In a tray for microplates, a sprung slider pushes the plate into its corner. Slider and spring lie in an open slot and need a lid. Datum: the middle of the plate's base, x right, y back, z up (mm).

- The tray's top face is at z 6; its edges are at x -125 and y -51.
- The slot is 8 wide and 6 deep, its floor at z 0, centred on y -43, from x -120 to -54. The slider is 5.5 high and must run freely.
- The spring, 4.4 across, lies between x -120 and -102 and presses with 2 to 5 N.
- Threads M3 in the tray at (-116, -34) and (-80, -34).
- The plate's edge is at x -63.9. Plates are put in from above by hand.
- An optical head passes at z 23.
- Wiped with 70% ethanol. 450 a year.

The lid only has to stop the spring from jumping out and the slider from lifting, so a flat plate is enough: 51 x 23 mm, of 2 mm aluminium. It runs from x -123 to -72. That covers the whole spring and the slider's tail, and still leaves 8 mm to the microplate, so the lid isn't in the way of loading.

The slider is 0.5 mm lower than the slot, so the lid can be screwed down hard without pinching it. Two 3.4 mm holes take M3 screws behind the slot. With button heads the top is below z 10, well under the optical head.

It is cut by laser, tumbled to take off the edges that fingers and wipes meet, and anodised black against ethanol and stray light.

The part in CadQuery (millimetres):

```python
"""Pusher cover."""

import cadquery as cq

NEST_DEEP = 6
SHEET = 2
PUSHER_SCREWS = [(-116, -34), (-80, -34)]

cover = (
    cq.Workplane("XY", origin=(-123, -51, NEST_DEEP))
    .box(51, 23, SHEET, centered=False)
    .edges("|Z")
    .fillet(2)
    .faces(">Z")
    .workplane(origin=(0, 0, 0))
    .pushPoints(PUSHER_SCREWS)
    .hole(3.4)
)

result = cover
```
